This shaft joins a servo motor's rotor to a pinion that overhangs in a gearbox; positions run rearward from the mounting face. In order it carries a pinion with a 10.02 × 16 mm shank entering at −40, a 15 mm bore collar at −40 to −24.5 (12.5 mm in its first 1 mm), a seal sleeve of 16.98 mm bore at −19 to −10 and a 17 mm bearing (corner 0.6) at −10 to +2, a rotor core of 18 mm bore at 16 to 62 with a 2.9 mm tongue reaching in to 8 mm from the axis, a 15 mm brake hub at 75 to 87 (key 5 × 5 × 10, DIN 471 ring), a 12 mm bearing at 96 to 106, and a 9.5 mm resolver rotor at 109.5 to 124.5 (key 3 × 3 × 8) under an M8 × 1 nut. At peak the pinion puts 1,332 N across the shaft at −48, 577 N along it and 5.73 N m, all reversing, at up to 5,000 rpm; 5,000 a year.

I turn the shaft from C45 bar between centres, quench and temper it, and grind the seats. The threaded end has a 60° centre for this, drilled 2 mm, 4.25 mm wide at the mouth and 4.6 mm deep; a plain face would give the lathe's centre no seat. It is thickest, 21 mm, between the front bearing and the rotor core, and steps down both ways, so each piece slides over smaller seats before it reaches its own. Only the front bearing does not: it is pressed along the sleeve's seat, which is ground to the same size.

Bending governs. The nose is 15 mm with a 10 mm bore for the pinion, and at the bore's bottom the moment is 1,332 N × 24.5 mm = 32.6 N m, or 122 MPa. The shoulder behind the 17 mm bearing sees about 115 MPa. Its fillet is R0.5, the largest useful size that still clears the bearing's 0.6 mm corner. The step ahead of the sleeve has R0.8. The step at the core's front, at 16, sees 558 N × 85 mm = 47.4 N m, or 82 MPa, and the keyway starts 1.5 mm behind it. A sharp corner there could start a crack, so it has R0.4, which clears the 0.5 mm bevel in the core's bore.

All three keyways lie in one line and are milled in one set-up, because the resolver must keep its angle to the magnets. The core's keyway runs on to the hub seat, so that the tongued sheets can slide on from the rear.

CAD program (build123d, mm):

```python
"""Shaft. Its origin lies at the flange face. From the front: seats of collar, sleeve and bearing, core, brake hub, rear bearing and resolver."""

from build123d import *

SLIP, PRESS, CORE_PRESS, GLUE_PLAY, PILOT_PLAY = 0.03, 0.02, 0.06, 0.02, 0.1
BEARING_PRESS = 0.005  # the middle of k5
PINION_AT = -56
TEETH_L = 16
SHANK_D, SHANK_L, SHANK_R = 10, 16, 0.3
COLLAR_AT = PINION_AT + TEETH_L
COLLAR_HOLE = 12.5
COLLAR_WALL = 1
FRONT_BORE = 17
FRONT_L = 12
FRONT_BEARING_AT = -10
FRONT_SHOULDER_R = 0.5
BACK_BORE = 12
BACK_BEARING_AT = 96
BORE_RING_AT = FRONT_BEARING_AT + FRONT_L
STACK_AT = 19
STACK_L = 40
CORE_BORE = 18
CORE_KEYWAY_W = 3
CORE_KEYWAY_R = 7.8
CORE_SHOULDER_R = 0.4  # clears the 0.5 bevel in the core's bore
PLATE_T = 3
HUB_AT = 75
HUB_L = 12
HUB_BORE = 15
HUB_PLAY = 0.2
KEY_W = 5
KEY_L = 10
KEYWAY_DEEP = 3
HUB_GROOVE_D = 14.3
HUB_GROOVE_W = 1.1
RESOLVER_AT = 109.5
RESOLVER_L = 15
RESOLVER_SHAFT = 9.5
NUT_THREAD = 8
NUT_AT = RESOLVER_AT + RESOLVER_L
SMALL_KEY_W = 3
SMALL_KEY_L = 8
SMALL_KEYWAY_DEEP = 1.8
SMALL_KEY_AT = 116
NOSE_AT, NOSE_D, NECK_AT, NECK_R = COLLAR_AT, 15, -20.5, 0.8
SHAFT_D, SHAFT_END, NOSE_BORE_DEEP = 21, 131, SHANK_L + 0.5
CENTRE_HOLE, CENTRE_MOUTH, CENTRE_DEEP = 2, 4.25, 4.6  # in the threaded end
PLATE_AT = STACK_AT - PLATE_T


def looking_down(z):
    """A plane at that height whose normal points to -z; what is symmetric about x lies on it unchanged."""
    return Plane((0, 0, z), x_dir=(1, 0, 0), z_dir=(0, 0, -1))


def outline(corners, plane=Plane.XY):
    """A polygon through corners (x, y) or (x, y, radius)."""
    with BuildSketch(plane) as sketch:
        with BuildLine():
            Polyline([c[:2] for c in corners], close=True)
        make_face()
        for x, y, radius in (c for c in corners if len(c) > 2):
            fillet(sketch.vertices().sort_by_distance((x, y, 0))[0], radius)
    return sketch.sketch


def section(corners):
    """Half section of a round piece through corners (diameter, z); a third figure chamfers an outside corner and rounds an inside one; a negative one rounds either."""
    points = [Vector(c[0] / 2, c[1]) for c in corners]
    sense = sum(a.cross(b).Z for a, b in zip(points, points[1:] + points[:1]))
    drawn = []
    for k, (corner, here) in enumerate(zip(corners, points)):
        back, on = (points[k - 1] - here).normalized(), (points[(k + 1) % len(points)] - here).normalized()
        if len(corner) == 2:
            drawn.append((here.X, here.Y))
        elif corner[2] > 0 and on.cross(back).Z * sense > 0:
            drawn += [tuple(here + way * corner[2])[:2] for way in (back, on)]
        else:
            drawn.append((here.X, here.Y, abs(corner[2])))
    return outline(drawn, Plane.XZ)


def ring(bore, outside, length, edge=0.0):
    """The corners of a plain ring that stands on z = 0."""
    return [(d, z, edge) if edge else (d, z) for d, z in ((bore, 0), (outside, 0), (outside, length), (bore, length))]


HUB_RING_AT = HUB_AT + HUB_L + HUB_PLAY
KEY_AT = HUB_AT + HUB_L / 2
COLLAR_SEAT, FRONT_SEAT, CORE_SEAT = NOSE_D + PRESS, FRONT_BORE + BEARING_PRESS, CORE_BORE + CORE_PRESS
HUB_SEAT, BACK_SEAT_D, RESOLVER_SEAT_D = HUB_BORE - SLIP, BACK_BORE + BEARING_PRESS, RESOLVER_SHAFT - GLUE_PLAY
CORE_SEAT_END = STACK_AT + STACK_L + PLATE_T + 1
SHAFT_CORNERS = [
    (COLLAR_HOLE - PILOT_PLAY, NOSE_AT, 0.2), (COLLAR_HOLE - PILOT_PLAY, NOSE_AT + COLLAR_WALL), (COLLAR_SEAT, NOSE_AT + COLLAR_WALL, 0.4), (COLLAR_SEAT, NECK_AT, NECK_R),
    (FRONT_SEAT, NECK_AT, 0.15), (FRONT_SEAT, BORE_RING_AT, FRONT_SHOULDER_R), (SHAFT_D, BORE_RING_AT, 0.3), (SHAFT_D, PLATE_AT, 0.3),
    (CORE_SEAT, PLATE_AT, CORE_SHOULDER_R), (CORE_SEAT, CORE_SEAT_END), (CORE_BORE - 0.2, CORE_SEAT_END + 1),
    (CORE_BORE - 0.2, HUB_AT, 0.2), (HUB_SEAT, HUB_AT), (HUB_SEAT, BACK_BEARING_AT, 0.3), (BACK_SEAT_D, BACK_BEARING_AT),
    (BACK_SEAT_D, RESOLVER_AT, 0.3), (RESOLVER_SEAT_D, RESOLVER_AT), (RESOLVER_SEAT_D, NUT_AT - 2, 0.3),
    (NUT_THREAD, NUT_AT - 2), (NUT_THREAD, SHAFT_END, 0.7)]
KEYWAYS = {"core": ((STACK_AT + HUB_AT) / 2, HUB_AT - STACK_AT + CORE_KEYWAY_W, CORE_KEYWAY_W, CORE_KEYWAY_R),
           "hub": (KEY_AT, KEY_L, KEY_W, HUB_BORE / 2 - KEYWAY_DEEP),
           "resolver": (SMALL_KEY_AT, SMALL_KEY_L, SMALL_KEY_W, RESOLVER_SHAFT / 2 - SMALL_KEYWAY_DEEP)}

with BuildPart() as part:
    revolve(section([(0, NOSE_AT), *SHAFT_CORNERS, (0, SHAFT_END)]), Axis.Z)
    with Locations(looking_down(NOSE_AT)):  # the pinion's seat
        CounterSinkHole(SHANK_D / 2, SHANK_D / 2 + SHANK_R, NOSE_BORE_DEEP, 90)
    with Locations((0, 0, SHAFT_END)):  # the centre that it is turned on
        CounterSinkHole(CENTRE_HOLE / 2, CENTRE_MOUTH / 2, CENTRE_DEEP, 60)
    with Locations((0, 0, HUB_RING_AT)):
        add(Solid.revolve(section(ring(HUB_GROOVE_D, SHAFT_D, HUB_GROOVE_W)).face(), 360, Axis.Z), mode=Mode.SUBTRACT)
    for middle, length, width, floor in KEYWAYS.values():
        with BuildSketch(Plane.ZX.offset(floor)):
            with Locations((middle, 0)):
                SlotOverall(length, width)
        extrude(amount=SHAFT_D / 2, mode=Mode.SUBTRACT)

result = part.part
```
